Design the low panel just ahead of the mower's right drive wheel. It ends the wheel arch and closes the body's side as far as the skirt.

All in mm, from the ground under the middle of the drive axle; x forward, y left, so this side is negative.
- Wheel: radius 125 about z = 125, y −229 to −279. In a crash the body shifts up to 10 against it.
- Above, at z = 130, the arch ends as a band from x = 136 to 145.5, y −217 to −281. Its outer skin goes on at about y = −278 to x = 214.
- Ahead, at x = 214, the skirt's skin runs from y = −277 at the top to −285 at its hem, z = 44.
- Dowels, 4 mm: (160, −273, 130), (200, −272, 130), (214, −277, 84).

Keep 25 above the ground. Sun, rain, white paint. 40 a year.

The moving body sets the main radius. The wheel reaches 125 mm and the body can shift 10 mm, so the arch's inside stays at 136 mm and keeps 1 mm in hand.

The arch comes down as a band, 9.5 mm thick, and ends in a point about 31 mm above the ground. A rounded notch under it forms that point and rises to z = 78. Ahead of the band, the side is a 3 mm skin with a shallow ball-shaped hollow, which fades out at the skirt.

I print it in ASA for sun and paint, upside down, so that the flat upper joint lies on the bed. At 40 a year this avoids a mould for a shape with a band, a hollow and inward flanges.

Both joints have 4 mm flanges inside the skin, for the adhesive and the blind dowel holes. The thin point is the part most likely to chip.

The model, in build123d:

```python
"""Right notch."""

import functools
import math
from build123d import *

BELOW, ABOVE = (Align.CENTER, Align.CENTER, Align.MAX), (Align.CENTER, Align.CENTER, Align.MIN)
AXLE_Z = 125
DOWEL_D = 4
WALL, FLANGE_T, FLANGE_SHIFT = 3, 4, (-5, -9, -10)  # the flanges stand in from the wall by this much
HEM_Z = 44
HULL = [
    (-120, 171, (116, 171), (140, 190), (236, 200), (262, 186), (270, 160), (272, 120), (273, 100), (274, 82), (275, 72), (275, 60), 276),
    (-95, 180, (117, 181), (140, 203), (240, 216), (264, 200), (271, 162), (273, 120), (274, 100), (275, 82), (276, 72), (276, 60), 276),
    (-40, 200, (116, 201), (138, 217), (254, 250), (270, 228), (274, 166), (275, 122), (276, 100), (276, 82), (277, 72), (277, 60), 277),
    (20, 220, (112, 221), (134, 229), (268, 262), (276, 240), (277, 170), (277, 124), (278, 102), (278, 82), (278, 72), (278, 60), 278),
    (60, 230, (108, 230), (132, 233), (272, 259), (278, 240), (279, 173), (279, 126), (279, 106), (279, 82), (279, 72), (279, 60), 279),
    (100, 238, (104, 238), (130, 239), (268, 251), (276, 232), (279, 177), (279, 131), (279, 112), (279, 82), (279, 72), (279, 60), 279),
    (150, 247, (104, 247), (130, 247), (252, 247), (261, 240), (278, 190), (279, 146), (280, 123), (280, 82), (280, 73), (280, 60), 280),
    (200, 256, (104, 256), (130, 255), (219, 250), (229, 245), (265, 215), (272, 165), (278, 133), (280, 92), (282, 86), (284, 66), 283),
    (250, 260, (104, 260), (130, 260), (191, 256), (201, 253), (246, 227), (257, 177), (268, 155), (275, 121), (287, 103), (293, 76), 290),
    (300, 260, (103, 259), (128, 260), (170, 260), (181, 259), (226, 236), (240, 179), (251, 168), (262, 144), (283, 120), (296, 90), 288),
    (350, 255, (102, 254), (124, 258), (152, 260), (163, 259), (206, 239), (221, 176), (231, 169), (244, 147), (266, 127), (283, 104), 277),
    (400, 245, (100, 245), (117, 253), (133, 255), (143, 255), (184, 233), (200, 169), (211, 162), (223, 141), (243, 123), (261, 102), 255),
    (440, 236, (96, 235), (107, 251), (117, 250), (126, 246), (165, 226), (182, 162), (195, 153), (207, 130), (224, 113), (239, 95), 231),
    (480, 210, (70, 209), (90, 240), (100, 238), (109, 233), (144, 214), (164, 152), (177, 142), (189, 117), (202, 102), (213, 86), 204),
    (520, 164, (30, 164), (76, 221), (84, 220), (91, 216), (123, 199), (143, 140), (157, 129), (168, 104), (178, 91), (186, 76), 180),
    (545, 138, (9, 138), (70, 197), (77, 200), (84, 200), (109, 186), (129, 132), (143, 120), (154, 95), (162, 84), (168, 72), 163),
    (565, 122, (6, 122), (64, 170), (72, 177), (80, 180), (98, 170), (118, 125), (131, 112), (142, 88), (150, 78), (155, 68), 150),
]
NOSE_Y = (-10, 45, 86, 125, 168, 205, 243, 310)
NOSE = [
    (30, 530, 523, 505, 479, 456, 439, 423, 390),
    (90, 549, 545, 528, 496, 464, 446, 428, 394),
    (150, 559, 557, 542, 521, 481, 452, 432, 397),
    (210, 556, 552, 543, 526, 500, 470, 440, 402),
    (270, 548, 544, 538, 524, 505, 480, 450, 410),
]
TAIL_X, TAIL_Y = -110, 118
APRON_Y, APRON_SEAM_Z, APRON_RIB = 200, 110, 14  # a ribbed apron shuts the tail down to the hem, and keeps hands and feet from the blades
HANDLE, HANDLE_Z = (110, 32), 140  # the mower is carried by this opening in the apron
SCOOP = [
    (10, (100, 230), (135, 228), (185, 228), (235, 246), (290, 285)),
    (50, (96, 234), (135, 226), (185, 218), (235, 238), (290, 277)),
    (100, (96, 243), (140, 229), (190, 214), (235, 230), (290, 274)),
    (150, (96, 252), (140, 237), (188, 225), (230, 234), (290, 274)),
    (200, (96, 262), (140, 248), (182, 239), (220, 243), (280, 272)),
    (245, (96, 274), (140, 258), (176, 251), (210, 253), (265, 276)),
    (290, (96, 290), (140, 274), (172, 266), (205, 269), (255, 288)),
]
FENDER_R, FENDER_T, FENDER_IN, FENDER_OUT, FENDER_EDGE = 145.5, 9.5, 217, 281, 3
FENDER_FROM, FENDER_TO = -68, 133  # degrees from upright, forward is plus
FENDER_LEG = [(106, 107), (140, 126), (180, 138), (229, FENDER_R)]  # (y, radius) of the leg that joins it to the tail
FENDER_SLANT = [(-38, 286), (-49, 275), (-70, 266), (-100, 258), (-145, 240)]  # (x, y) of its cut rear corner
WINDOW_X = -101
WINDOW_RIM = [(21, 132), (48, 143), (74, 157), (94, 171), (108, 190), (112, 206), (110, 220)]  # (x, y)
WINDOW_Y, WINDOW_FALL = 140, 0.9  # its floor falls 0.9 a millimetre toward the wheel
WINDOW_FLOOR = [(WINDOW_X, 202), (21, 222), (74, 231), (100, 240), (116, 262)]  # (x, z) at WINDOW_Y
AXLE_ROOM_R = 50
AXLE_ROOM_Y = 180
HOLLOW_AT, HOLLOW_R = (58, 675, 30), 420  # the hollow round the notch is part of a ball
NOTCH = [(92, 27), (107, 35), (122, 52), (138, 70), (155, 78), (172, 73), (180, 57), (180, 36)]  # (x, z)
SEAM_X, SEAM_Y, SEAM_Z = (16, 214, 412), 98, 130
ROW_X, ROW_Y = (-140, *SEAM_X, 570), (SEAM_Y, SEAM_Y, SEAM_Y, 56)  # the middle strip narrows at the nose
SEAM_PINS = [[(50, 212), (250, 265)], [(93, 251), (256, 190), (277, 84)], [(45, 235), (160, 232), (241, 85)]]  # (y, z) at each SEAM_X
ROW_Z = (APRON_SEAM_Z, SEAM_Z, SEAM_Z, SEAM_Z)
SIDE_PINS = [[(-103, 75), (-20, 202)], [(48, 221), (192, 248)], [(240, 253), (374, 244)], [(428, 232), (548, 170)]]  # (x, z) at each ROW_Y
LEVEL_PINS = [[(-103, 112), (-100.5, 185)], [(160, 273), (200, 272)], [(238, 267), (382, 232)], [(428, 203), (540, 71)]]  # (x, y) at each ROW_Z
SEAM_PIN_L = 6
BUFFER_H = 25
SOCKET_D = 28
SOCKET_LIP = 2
HATCH_HALF = 88
HATCH_GAP = 1
HATCH_PLAN = [(30, 0), (33, 37), (35, 70), (40, 90), (394, 90), (395, 55), (400, 38), (406, 0)]
RECESS_X = 38
LEDGE = [(26, 215), (100, 231), (200, 249), (250, 253), (300, 253), (350, 248), (420, 233.5)]  # (x, z) of the recess's floor
LEDGE_T = 4
OPENING_X = (62, 366)
OPENING_Y = 78
RIM_Z = 158
GASKET_GAP = 2
LID_T = 5
LID_Z = RIM_Z + GASKET_GAP
POST_X = (72, 354)
POST_Y = 80
BUFFER_TOP = LID_Z + LID_T + BUFFER_H


def facing(point, way):
    """The place at point whose z points that way."""
    return Plane(point, z_dir=way).location


def bore(diameter, depth):
    """Sinks a flat-bottomed hole at each current place."""
    Cylinder(diameter / 2, depth, align=BELOW, mode=Mode.SUBTRACT)


def slab(x, y, z, mode=Mode.ADD):
    """A block between the limits x, y and z."""
    with Locations((min(x), min(y), min(z))):
        Box(abs(x[1] - x[0]), abs(y[1] - y[0]), abs(z[1] - z[0]), align=Align.MIN, mode=mode)


def turned(section, mode=Mode.ADD):
    """Revolves a half section of (radius, z) about z."""
    with BuildSketch(Plane.XZ) as sketch:
        Polygon(*section, align=None)
    revolve(sketch.sketch, Axis.Z, mode=mode)


def dowel_holes(length):
    """The blind holes for a dowel on both sides of a seam at z = 0, with their lead-ins."""
    r, deep = DOWEL_D / 2 + 0.1, length / 2 + 0.2
    half = [(r + 0.5, 0.1), (r, 0.6), (r, deep), (0, deep)]
    with BuildPart() as holes:
        turned([*((a, -z) for a, z in half[::-1]), *half])
    return holes.part


def eased(rows, step=20):
    """Rows at even steps of x, on curves that pass through the given rows and never overshoot them."""
    flat = [[v for item in row for v in (item if isinstance(item, tuple) else (item,))] for row in rows]
    rates = [[(v - u) / (b[0] - a[0]) for u, v in zip(a, b)] for a, b in zip(flat, flat[1:])]
    slopes = [rates[0], *([2 * p * q / (p + q) if p * q > 0 else 0 for p, q in zip(a, b)] for a, b in zip(rates, rates[1:])), rates[-1]]
    count, out = round((flat[-1][0] - flat[0][0]) / step), []
    for i in range(count + 1):
        x = flat[0][0] + (flat[-1][0] - flat[0][0]) * i / count
        k = max(j for j in range(len(flat) - 1) if flat[j][0] <= x)
        h = flat[k + 1][0] - flat[k][0]
        t = (x - flat[k][0]) / h
        out.append([(1 + 2 * t) * (1 - t) ** 2 * a + t * (1 - t) ** 2 * h * p + t * t * (3 - 2 * t) * b + t * t * (t - 1) * h * q
                    for a, b, p, q in zip(flat[k], flat[k + 1], slopes[k], slopes[k + 1])])
    return out


def sunk(net, depth):
    """A net of section points moved depth into the body; each point stays in its section."""
    out = []
    for k, row in enumerate(net):
        before, after, moved = net[max(k - 1, 0)], net[min(k + 1, len(net) - 1)], []
        for i, point in enumerate(row):
            normals = [(b - a).cross(after[i] - before[i]).normalized() for a, b in zip(row[max(i - 1, 0):i + 1], row[max(i, 1):i + 2])]
            way = sum(normals, Vector())
            way = Vector(0, way.Y if i else 0, way.Z).normalized()
            moved.append(point + way * (depth * len(normals) / sum(way.dot(n) for n in normals)))
        out.append(moved)
    return out


def lines(points):
    return [Edge.make_line(a, b) for a, b in zip(points, points[1:])]


def curve(points):
    return Edge.make_spline(points, parameters=list(range(len(points))))


def across(y):
    """The upright plane at y, to draw (x, z) on; its normal points to -y."""
    return Plane.XZ.offset(-y)


def hull(wall):
    """The creased body from tail to nose; with a wall, the room inside it."""
    net = [[Vector(r[0], 0, r[1]), *(Vector(r[0], y, z) for y, z in zip(r[2:-1:2], r[3:-1:2])), Vector(r[0], r[-1], HEM_Z)] for r in eased(HULL)]
    sections = []
    for top, *creases, bulge, hem in sunk(net, wall) if wall else net:
        closing = [Vector(top.X, hem.Y, HEM_Z - wall), Vector(top.X, -wall, HEM_Z - wall), Vector(top.X, -wall, top.Z)]
        sections.append(Wire([*lines(closing + creases), Edge.make_bezier(creases[-1], bulge, closing[0])]))
    return Solid.make_loft(sections)


def plan(wall):
    """What ends the hull in front and behind."""
    tail = ((WINDOW_X - 4, NOSE_Y[-1]), (WINDOW_X - 4, WINDOW_Y), (TAIL_X, TAIL_Y), (TAIL_X, NOSE_Y[0]))
    sections = []
    for z, *nose in NOSE:
        front = [Vector(x - 1.3 * wall, y, z) for x, y in zip(nose, NOSE_Y)]
        sections.append(Wire([curve(front), *lines([front[-1], *(Vector(x + wall, y, z) for x, y in tail), front[0]])]))
    return Solid.make_loft(sections)


def scoop(wall):
    """The valley between the deck and a fender."""
    sections, sky = [], 310
    for r in eased(SCOOP):
        floor = [Vector(r[0], y, z - 1.1 * wall) for y, z in zip(r[1::2], r[2::2])]
        sections.append(Wire([curve(floor), *lines([floor[-1], Vector(r[0], floor[-1].Y, sky), Vector(r[0], floor[0].Y, sky), floor[0]])]))
    return Solid.make_loft(sections)


def window(wall):
    """The pocket inboard of a wheel."""
    rear, drop = WINDOW_X - 6 * wall, wall * math.hypot(1, WINDOW_FALL)
    rim = [(x + 0.8 * wall, y - 0.7 * wall) for x, y in WINDOW_RIM[:-2]] + [(x + wall, y + k * wall) for k, (x, y) in enumerate(WINDOW_RIM[-2:])]
    floor = [(x + 0.4 * wall, z - drop) for x, z in WINDOW_FLOOR]
    with BuildPart() as pocket:
        with BuildSketch(Plane.XY.offset(100)):
            with BuildLine():
                Spline(*rim)
                Polyline(rim[-1], (rear, rim[-1][1]), (rear, rim[0][1] - 2), (rim[0][0] - 8, rim[0][1] - 2), rim[0])
            make_face()
        extrude(amount=200)
        with BuildSketch(across(WINDOW_Y)):
            with BuildLine():
                Spline(*floor[1:])
                Polyline(floor[-1], (floor[-1][0], 400), (rear - 1, 400), (rear - 1, floor[0][1] - wall), floor[1])
            make_face()
        extrude(amount=130, dir=(0, 1, -WINDOW_FALL), both=True, mode=Mode.INTERSECT)
    return pocket.part


def fender():
    """The band over a wheel, with the leg that joins it to the tail."""
    inner = FENDER_R - FENDER_T
    under = [(y, r - FENDER_T) for y, r in FENDER_LEG[:-1]] + [(FENDER_IN, inner)]
    with BuildPart() as band:
        with BuildSketch(Plane((0, 0, AXLE_Z), x_dir=(0, 1, 0), z_dir=(1, 0, 0)).rotated((0, FENDER_FROM, 0))) as profile:
            with BuildLine():
                Spline(*FENDER_LEG, tangents=((1, 0.6), (1, 0)))
                Polyline(FENDER_LEG[-1], (FENDER_OUT, FENDER_R), (FENDER_OUT, inner), *under[::-1], FENDER_LEG[0])
            make_face()
            fillet(profile.vertices().group_by(Axis.X)[-1].sort_by(Axis.Y)[-1], FENDER_EDGE)
        revolve(axis=Axis((0, 0, AXLE_Z), (0, 1, 0)), revolution_arc=FENDER_TO - FENDER_FROM)
        slab((WINDOW_X - 0.5, 200), (0, FENDER_IN), (0, 300), Mode.SUBTRACT)
        slab((WINDOW_X - 1, 200), (0, WINDOW_Y - 2), (0, 300), Mode.SUBTRACT)
        slab((-200, 200), (0, TAIL_Y - 1), (0, 300), Mode.SUBTRACT)
        with BuildSketch(Plane.XY.offset(AXLE_Z)):
            with BuildLine():
                Spline(*FENDER_SLANT)
                Polyline(FENDER_SLANT[-1], (FENDER_SLANT[-1][0], FENDER_SLANT[0][1]), FENDER_SLANT[0])
            make_face()
        extrude(amount=160, mode=Mode.SUBTRACT)
    return band.part


def sculpted(wall):
    """The hull with its scoop, window and hollow; with a wall, the room inside."""
    with BuildPart() as part:
        add(hull(wall))
        add(plan(wall), mode=Mode.INTERSECT)
        add(scoop(wall), mode=Mode.SUBTRACT)
        add(window(wall), mode=Mode.SUBTRACT)
        with Locations(HOLLOW_AT):
            Sphere(HOLLOW_R + wall, mode=Mode.SUBTRACT)
    return part.part


def flanged_room():
    """The room inside the shell, less the flanges along its seams."""
    room = sculpted(WALL)
    with BuildPart() as flanges:
        for x in SEAM_X:
            slab((x - FLANGE_T, x + FLANGE_T), (-10, 310), (30, 300))
        for rear, front, y in ((ROW_X[0], SEAM_X[-1], SEAM_Y), (SEAM_X[-1], ROW_X[-1], ROW_Y[-1])):
            slab((rear, front), (y - FLANGE_T, y + FLANGE_T), (30, 300))
            slab((max(rear, FENDER_R - FENDER_T), front), (y, 310), (SEAM_Z - FLANGE_T, SEAM_Z + FLANGE_T))
        add(room.translate(FLANGE_SHIFT), mode=Mode.SUBTRACT)
        # the apron's ribs: along its seams, along its hem, and the bar over the handle
        for y, z in (((SEAM_Y - FLANGE_T, SEAM_Y + FLANGE_T), (30, 200)), ((SEAM_Y, APRON_Y), (APRON_SEAM_Z - FLANGE_T, APRON_SEAM_Z + FLANGE_T)),
                     ((-10, APRON_Y), (30, HEM_Z + 2 * FLANGE_T)), ((-10, SEAM_Y), (HANDLE_Z + HANDLE[1] / 4, 200))):
            slab((TAIL_X, TAIL_X + APRON_RIB), y, z)
    with BuildPart() as part:
        add(room)
        add(flanges.part, mode=Mode.SUBTRACT)
    return part.part


def over_ledge(lift, height):
    """A band of that height over the hatch's ledge, across the shell's middle strip."""
    with BuildPart() as band:
        with BuildSketch(Plane.XZ):
            with BuildLine():
                low, high = (Spline(*((x, z + up) for x, z in LEDGE)) for up in (lift, lift + height))
                Line(low @ 0, high @ 0)
                Line(low @ 1, high @ 1)
            make_face()
        extrude(amount=SEAM_Y, both=True)
    return band.part


def hatch_frame():
    """The frame under the hatch's recess, with the sockets that sit on the buffers."""
    with BuildPart() as frame:
        slab((RECESS_X - LEDGE_T, SEAM_X[-1] - FLANGE_T + 1), (0, SEAM_Y - 2), (200, 270))
        add(over_ledge(-LEDGE_T, LEDGE_T + 5.3), mode=Mode.INTERSECT)
        with BuildPart(mode=Mode.SUBTRACT):
            slab(OPENING_X, (-1, OPENING_Y), (200, 270))
        with BuildPart():
            with Locations(*((x, POST_Y, BUFFER_TOP - SOCKET_LIP) for x in POST_X)):
                Cylinder(SOCKET_D / 2, 70, align=ABOVE)
            add(over_ledge(2, 40), mode=Mode.SUBTRACT)
    return frame.part


@functools.cache
def half_shell():
    """The left half of the shell in one piece."""
    with BuildPart() as shell:
        add(sculpted(0))
        add(flanged_room(), mode=Mode.SUBTRACT)
        # wheel well, room for the motor pod, fender
        for radius, y in ((FENDER_R - FENDER_T / 2, FENDER_IN + 1), (AXLE_ROOM_R, AXLE_ROOM_Y)):
            with Locations(facing((0, y, AXLE_Z), (0, -1, 0))):
                bore(2 * radius, 140)
        add(fender())
        # the notch, which also cuts the fender to a point
        with BuildSketch(across(APRON_Y)):
            with BuildLine():
                Spline(*NOTCH)
                Polyline(NOTCH[-1], (NOTCH[-1][0], 0), (-150, 0), (-150, APRON_SEAM_Z), (60, APRON_SEAM_Z), (NOTCH[0][0] - 20, NOTCH[0][1]), NOTCH[0])
            make_face()
        extrude(amount=-120, mode=Mode.SUBTRACT)
        # the hatch's recess and opening
        with BuildPart(mode=Mode.SUBTRACT):
            slab(OPENING_X, (-1, OPENING_Y), (200, 270))
        add(hatch_frame())
        with BuildPart(mode=Mode.SUBTRACT):
            with BuildSketch(Plane.XY.offset(200)):
                side, front = HATCH_HALF + HATCH_GAP, [(x + HATCH_GAP, y) for x, y in HATCH_PLAN[:3:-1]]
                Polygon((RECESS_X, side), (RECESS_X, -1), (front[0][0], -1), *front[1:-1], (front[-1][0], side), align=None)
            extrude(amount=90)
            add(over_ledge(0, 40), mode=Mode.INTERSECT)
        with Locations(*(facing(point, way) for seam, way in SHELL_DOWELS for row in seam for point in row)):
            add(dowel_holes(SEAM_PIN_L), mode=Mode.SUBTRACT)
    return shell.part


@functools.cache
def shell_row(row):
    with BuildPart() as part:
        slab(ROW_X[row:row + 2], (-10, 320), (0, 320))
        add(half_shell(), mode=Mode.INTERSECT)
    return part.part


@functools.cache
def left_section(row, z):
    """One printed section of the left side, from its level seam up or down to z."""
    with BuildPart() as part:
        slab((-200, 600), (ROW_Y[row], 320), (ROW_Z[row], z))
        add(shell_row(row), mode=Mode.INTERSECT)
    return part.part


LOWER = 0


def make_left_notch():
    return left_section(1, LOWER)


UP = (0, 0, 1)
AHEAD = (1, 0, 0)
CROSS_DOWELS = [[(x, y, z) for y, z in pins] for x, pins in zip(SEAM_X, SEAM_PINS)]
SIDE_DOWELS = [[(x, y, z) for x, z in pins] for y, pins in zip(ROW_Y, SIDE_PINS)]
LEVEL_DOWELS = [[(x, y, z) for x, y in pins] for z, pins in zip(ROW_Z, LEVEL_PINS)]
SHELL_DOWELS = ((CROSS_DOWELS, AHEAD), (SIDE_DOWELS, (0, 1, 0)), (LEVEL_DOWELS, UP))
section = make_left_notch()

with BuildPart() as part:
    add(section)
    mirror(about=Plane.XZ, mode=Mode.REPLACE)

result = part.part
```
